- Purpose: relieve a rocking leaf spring that carries two wheels of a delivery robot. The main leaf is flat, 4 × 40 mm, of hardened strip, with an axle 145 mm either side of its middle.
- Datum: the main leaf's middle, on its upper face, where this part lies.
- A rocker 50 mm long clamps both from above, with four M6 on 34 × 24 mm and two 4 mm dowels at ±17 mm along the leaf.
- Load: a kerb pushes either axle up with 800 N. Alone, the main leaf would see 1,690 MPa at its row of clamp holes; less than half is wanted.
- Room: plates on the main leaf begin 120 mm from the middle. Width 42 mm at most.
- Wet, salty road spray.
- Quantity: 600 a year.

A second leaf on top takes load as soon as the main one bends upward. I give it the same 4 × 40 mm section, cut from hardened spring strip, so it needs no forming or heat treatment.

Its length sets the share. At 190 mm its tips press on the main leaf 78 mm from the hole row, while the wheel acts at 128 mm. Equal deflection at the tip gives a force of (3 × 128 − 78) / (4 × 78) = 0.98 of the wheel's. The helper then carries 61 N m and the main leaf 41 N m. On the net width of 22.7 mm that is 1,010 and 680 MPa.

The tips end 25 mm short of the axle plates. One dowel has a 4.1 mm hole and the other a slot 5 mm long, so a small pitch error doesn't stop assembly. The corners are rounded by 12 mm. The leaf is tumbled and gets a black zinc-flake coat, about 0.01 mm thick. Powder, at some 0.07 mm a face, would close the 4.1 mm hole to 3.96 mm, too tight for its dowel, and would creep under the clamp screws.

The model, in CadQuery:

```python
"""Helper leaf."""

import cadquery as cq

SIDES = (-1, 1)
LEAF_T = 4
LEAF_W = 40
HELPER_L = 190
CLAMP_PITCH = (34, 24)
DOWEL_HOLE = 4.1
DOWEL_SLOT = 5
CLEAR = {3: 3.4, 4: 4.5, 5: 5.5, 6: 6.6, 8: 9}

CLAMP_DOWELS = [(side * CLAMP_PITCH[0] / 2, 0) for side in SIDES]  # they set each wheel's toe


def hole_and_slot(body, points, d):
    """For two dowels in a row along x: the first sits in a hole, and the second in a slot that takes up their pitch."""
    return (
        body.faces(">Z").workplane(origin=(0, 0, 0))
        .pushPoints(points[:1])
        .hole(d)
        .faces(">Z").workplane(origin=(0, 0, 0))
        .pushPoints(points[1:])
        .slot2D(DOWEL_SLOT, d)
        .cutThruAll()
    )


def flat_plate(length, width, t, corner):
    return cq.Workplane("XY").box(length, width, t, centered=(True, True, False)).edges("|Z").fillet(corner)


def make_helper_leaf():
    """Lies on the main leaf, and takes over half of a kerb's blow off its root."""
    leaf = (
        flat_plate(HELPER_L, LEAF_W, LEAF_T, 12)
        .faces(">Z").workplane(origin=(0, 0, 0))
        .rarray(*CLAMP_PITCH, 2, 2)
        .hole(CLEAR[6])
    )
    return hole_and_slot(leaf, CLAMP_DOWELS, DOWEL_HOLE)


result = make_helper_leaf()
```
